Please design the trailing arm that carries a rear wheel of our delivery robot. Take x outward from the robot's middle, y from the pivot axis toward the wheel, and z up from that axis.

- Pivot: a 20 mm steel shaft along x, seat 20.04 mm, whose collar bears at x = 101. An M8 screw in its end, with a washer 23 mm across and 4 thick, pulls the arm against the collar.
- Wheel: the hub motor's flat face is at x = 198 and its axle at y = 115. It has four M6 threads at 24 mm either side along y, and 9 mm above and below. The tyre's middle is at x = 217.
- Damper: its eye runs on a shoulder screw with an M6 thread 11 mm long. The shoulder bears at x = 121, y = 145.

Over a bump the tyre pushes up with 1,000 N. There is road spray. We need 400 a year, half for each side.

The wheel stands 96 mm outboard of the damper's face, so the arm is an L: a limb back from the pivot, and a beam out to the hub. I mill it from 6061-T6 and paint it against spray.

At the beam's root, 1,000 N × 96 mm on a section 26 wide and 32 high gives 22 MPa. The limb is 20 × 32 mm and mostly sees twist, about 93 N m, or some 31 MPa. Both are low for this alloy, which suits a part that takes shocks all day.

The beam ends in a flange 9 mm thick and 64 long for the four hub screws. The pivot bore is 20 mm, a press fit on the shaft, with a lead-in at the collar's side. The eye's outer face is set back 4 mm, so the washer lies flush with the limb.

Everything is symmetrical about the middle plane. Turned over, the same arm fits the other side, and one program makes all 400.

The part in build123d (millimetres):

```python
"""Rear arm."""

import math
from build123d import *

SIDES = (1, -1)


def grid(a, b, about=(0, 0)):
    return [(about[0] + i * a, about[1] + j * b) for i in SIDES for j in SIDES]


AXLE_Y = 200
HUB_X = 198
HUB_SCREWS = grid(24, 9)
PIVOT_Y, PIVOT_D, ARM_X, ARM_H, BEAM_W = 85, 20, (101, 121), 32, 26
ARM_EYE_X = ARM_X[1] - 4  # the eye is set back by the thickness of its washer, which so lies flush with the limb
ARM_L = AXLE_Y - PIVOT_Y
DAMPER_ARM = 145
UP = (0, 0, 1)
RIGHT = (1, 0, 0)
LEFT = (-1, 0, 0)
CLEAR = {2: 2.4, 2.5: 2.9, 3: 3.4, 4: 4.5, 5: 5.5, 6: 6.6, 8: 9, 10: 11, 12: 13}


def outline(corners, plane=Plane.XY):
    """A face through corners (u, v) or (u, v, radius); a negative radius is a chamfer."""
    points, runs = [Vector(c[0], c[1]) for c in corners], []
    for k, corner in enumerate(corners):
        here, r = points[k], corner[2] if len(corner) > 2 else 0
        a, b = (points[k - 1] - here).normalized(), (points[(k + 1) % len(points)] - here).normalized()
        half = math.acos(max(-1, min(1, a.dot(b)))) / 2
        if r > 0:
            runs.append([here + a * (r / math.tan(half)), here + (a + b).normalized() * (r / math.sin(half) - r), here + b * (r / math.tan(half))])
        else:
            runs.append([here - a * r, here - b * r] if r else [here])
    edges = []
    for run, following in zip(runs, runs[1:] + runs[:1]):
        if len(run) > 1:
            edges.append(Edge.make_three_point_arc(*run) if len(run) == 3 else Edge.make_line(*run))
        if (following[0] - run[-1]).length > 1e-6:
            edges.append(Edge.make_line(run[-1], following[0]))
    return plane * Face(Wire(edges))


def at_x(x):
    return Plane.YZ.offset(x)


def at_z(z):
    return Plane.XY.offset(z)


def turned(profile):
    """The body that a profile of (radius, z) corners sweeps about Z."""
    return Solid.revolve(outline(profile, Plane.XZ), 360, Axis.Z)


def plain(d, depth):
    return [(d / 2, 0), (d / 2, depth)]


def cleared(d, depth):
    return plain(CLEAR[d], depth)


def drill(points, way, profile):
    """Holes of a profile (radius, depth) from points along way, in the part being built."""
    tool = turned([(0, 0), *profile, (0, profile[-1][1])])
    add([Plane(point, z_dir=way) * tool for point in points], mode=Mode.SUBTRACT)


def across(points, x):
    return [(x, y, z) for y, z in points]


def shifted(points, by):
    return [(x + by[0], y + by[1]) for x, y in points]


def swing_arm(end):
    """About its pivot, reaching along +y; end: the corners of what carries the wheel."""
    (x0, x1), h, r = ARM_X, ARM_H / 2, PIVOT_D / 2
    with BuildPart() as arm:
        extrude(outline([(x0, 0), (ARM_EYE_X, 0), (ARM_EYE_X, h, 10), (x1, h + 10, 10), (x1, ARM_L - BEAM_W / 2, 20), *end, (x1, ARM_L + BEAM_W / 2, 6.5), (x1, DAMPER_ARM + 12, 2), (x0, DAMPER_ARM + 12, 2)], at_z(-h)), ARM_H, dir=UP)
        extrude(outline([(0, -h), (0, h), (-h, h, h), (-h, -h, h)], at_x(x0)), ARM_EYE_X - x0, dir=RIGHT)
        drill([(x0, 0, 0)], RIGHT, [(r + 0.5, 0), (r, 0.5), (r, x1 - x0)])
        drill([(x0, DAMPER_ARM, 0)], RIGHT, plain(6, x1 - x0))
    return arm.part


x, r = HUB_X - 9, BEAM_W / 2
with BuildPart() as arm:
    add(swing_arm([(x, ARM_L - r, 5), (x, ARM_L - 32, 1), (HUB_X, ARM_L - 32, 1), (HUB_X, ARM_L + 32, 1), (x, ARM_L + 32, 1), (x, ARM_L + r, 5)]))
    drill(across(shifted(HUB_SCREWS, (ARM_L, 0)), HUB_X), LEFT, cleared(6, 9))

result = arm.part
```
